Where a pallet shuttle's side cover drops over the chassis, a gap of 0.5 to 1.5 mm, nominally 1 mm, stays open at each end of the chassis's side plate, and this piece fills it so that the screws don't pull the sheet inward. The plate's end face is 20 mm wide and runs from 9 to 125 mm above the rail; four M3 screws cross the gap 5.5 mm either side of the face's middle, at heights of 15 and 118 mm, two for the side cover and two for the end panel that is fitted afterwards. The piece is slid in from the inner side before any of the screws, sees only their clamping force and warehouse dust, and 800 are needed a year.

A filler that covers the plate's whole end face backs both sheets right up to their joint, so the outline is simply 20 x 116 mm. The nominal piece is 1 mm thick; other thicknesses from 0.5 to 1.5 mm can be cut to the same outline and picked at assembly to suit the gap.

Because it goes in before the screws, it can have closed holes instead of open forks, and the screws then keep it from dropping out. The holes are 4 mm for M3, which leaves 0.5 mm all round to line up with the threads. They still have 2.5 mm of metal to the long edges.

Stainless sheet needs no paint, whose thickness would upset a shim. Laser cutting gives every thickness from one drawing, without a tool.

The model, in FreeCAD:

```python
"""End shim. Slid between a side plate's end and the side cover, before the end panel goes on.
Drawn flat: y is the height above the rail, x = 0 the middle of the plate's end face, and z the thickness."""

import FreeCAD as App
import Part
from FreeCAD import Vector

HEIGHT = 128
SKIN = 3
SKIRT_LOW = 5
TOP = HEIGHT - SKIN
END_SCREW_OFF = 5.5
END_SCREW_Z = (15, 118)
BELLY_T = 4
FLOOR = SKIRT_LOW + BELLY_T
SIDE_T = 20
SHIM_T = 1


def grid(xs, ys, z):
    return [Vector(x, y, z) for x in xs for y in ys]


def both(size):
    return -size, size


shim = Part.makeBox(SIDE_T, TOP - FLOOR, SHIM_T, Vector(-SIDE_T / 2, FLOOR, 0))
holes = [Part.makeCylinder(2, SHIM_T, p) for p in grid(both(END_SCREW_OFF), END_SCREW_Z, 0)]
shim = shim.cut(holes)

result = shim
Part.show(result)
```
